A tray conveyor runs on two toothed belts whose centrelines lie 160 mm either side of the middle, and this part bridges them. On each belt it sits on a cleat 6 mm wide with an M3 insert on the centreline. A rubber strip 20 mm wide, 426 mm long and 3 mm thick is bonded on top and carries the trays; 7 mm holes in it leave room for the heads of the screws. At worst 36 N comes down on one bridge, through tray walls 152 mm from the middle. Collecting boxes stand close above the run from 166 mm outward, and nothing rigid may pass under them, for the sake of fingers. We need 792 a year, for a dry hall.

At 792 a year the part should need only a saw and a drilling jig, so I take 20 x 2 mm flat bar, as wide as the rubber. It is cut to 330 mm, which ends it 165 mm from the middle: 5 mm past each screw and 1 mm short of the boxes. Beyond that only the rubber goes on, and it can bend.

The load enters 8 mm inside each screw, so bending is small: 18 N x 8 mm = 144 N mm on a section modulus of 13.3 mm³, or 11 MPa. Aluminium 2 mm thick is ample, and keeps the moving mass low.

Two plain 3.4 mm holes at 320 mm take the M3 screws. The bar is anodised after drilling.

The model, in CadQuery:

```python
"""Slat. It ends just past its screws, so that nothing rigid runs under the collecting boxes."""

import cadquery as cq

BELT_Y = 160
SLAT_WIDTH = 20
SLAT_T = 2
SLAT_LENGTH = 330
CLEARANCE = {3: 3.4, 4: 4.5, 5: 5.5, 6: 6.6, 8: 9}

SLAT_SCREWS = [(x, 0) for x in (-BELT_Y, BELT_Y)]

result = (
    cq.Workplane("XY")
    .rect(SLAT_LENGTH, SLAT_WIDTH)
    .pushPoints(SLAT_SCREWS)
    .circle(CLEARANCE[3] / 2)
    .extrude(SLAT_T)
)
```
